Three signal lamps and an infrared receiver sit in a pod on a window cleaning robot and look out toward the glass. This part closes the pod's opening.

From the opening's centre, on the pod's inner floor:
- The opening is 13 x 4 mm with 1.5 mm corners.
- The flat floor round it reaches X ±10.9 mm and Y -5.4 to +6.4 mm.
- The lamp board hangs 11.2 mm above the floor, with its lamps and receiver facing down.

It must pass visible light and the remote control's infrared, and keep spray and cleaning water out of the pod. It is fitted from inside before the board, bears no load, and must not crack or come loose when a parcel is dropped. We need 50,000 a year.

All that is asked is a clear, tight pane, so it stays flat: a 16 x 7 mm piece of clear polycarbonate sheet, 1 mm thick. Polycarbonate passes visible light and near infrared, and doesn't crack in a fall as a brittle clear plastic might.

A flat outline needs no mould. A steel-rule die cuts it from sheet, and corners of 1.5 mm radius are easy to bend into the rule.

The size follows from the glue. The pane overlaps the 13 x 4 mm opening by 1.5 mm on every side, which gives an unbroken seam against water. It still lies within the flat floor, with 1.9 mm free at the nearest side, so it can be set down without touching the pod's walls. Both faces are alike, so it can't be fitted the wrong way up.

The part in FreeCAD (millimetres):

```python
"""Lamp window."""

import FreeCAD as App
import Part
from FreeCAD import Vector

LENS = (16, 7)
LENS_T = 1


def oblong(x, y, length, width, height, r):
    """An upright block centred on x, y with its foot at z = 0 and its upright edges rounded."""
    block = Part.makeBox(length, width, height, Vector(x - length / 2, y - width / 2, 0))
    upright = [e for e in block.Edges if abs(e.BoundBox.ZLength - height) < 1e-3]
    return block.makeFillet(r, upright)


result = oblong(0, 0, *LENS, LENS_T, 1.5)
Part.show(result)
```
